We need a partition that keeps the warm air round a drive motor away from the battery next to it, inside a sealed vehicle hull. It stands upright on the aluminium floor between two aluminium walls whose faces are 356 mm apart. An equipment tray lies overhead with its underside at least 213 mm above the floor. Front to back there is 11 mm of room.

The vehicle has two such places. At one of them, six motor leads of 9 mm diameter run through along one wall. Their centres are 6 and 16 mm from that wall, at heights of 24, 36 and 48 mm. The partition carries no load beyond its own weight and driving shocks. We build 40 vehicles a year, so 80 partitions.

This is a flat plate with one job, so I laser cut it from 4 mm 5052 sheet, which welds to the floor and walls. It is 356 mm wide to meet both walls and 200 mm high, which leaves at least 13 mm under the tray. Some air can still pass there and through the notches in the lower corners, but most of the direct way from motor to battery is shut.

The leads need a notch in a lower corner. The outermost lead reaches 20.5 mm from the wall and 52.5 mm above the floor. A notch of 26 x 56 mm clears them by 5.5 and 3.5 mm, and its inner corner has a radius of 6 mm. Both lower corners get the notch. The same piece then fits both places, either way round. Three of the four notches hold no leads, and each of these leaves 26 x 56 mm open at the floor. Warm air rises, so it leaves over the top edge, and the notches let cool air back to the motor. The plate alone therefore doesn't keep the warm air from the battery. Two things must be added in closed-cell foam: a strip glued under the tray, 2 mm thicker than the gap, so that the top edge presses into it, and a plug of 28 x 58 x 10 mm squeezed into each empty notch. The notch with the leads stays open; with the top shut, I accept the little that passes down there.

The part in build123d (millimetres):

```python
"""Bulkhead. Flat: x across and y up from the floor."""

from build123d import *

PLATE_T = 5
BELLY_Z = 195
FLOOR_Z = BELLY_Z + PLATE_T
WALL_X = 178
BULKHEAD_T = 4
BULKHEAD_TOP = 400
PHASE_WAY = (26, 56)  # width and height of the notch for the motor leads

with BuildPart() as bulkhead:
    with BuildSketch():
        Rectangle(2 * WALL_X, BULKHEAD_TOP - FLOOR_Z, align=(Align.CENTER, Align.MIN))
        with Locations((-WALL_X, 0), (WALL_X, 0)):
            RectangleRounded(2 * PHASE_WAY[0], 2 * PHASE_WAY[1], 6, mode=Mode.SUBTRACT)
    extrude(amount=BULKHEAD_T)

result = bulkhead.part
```
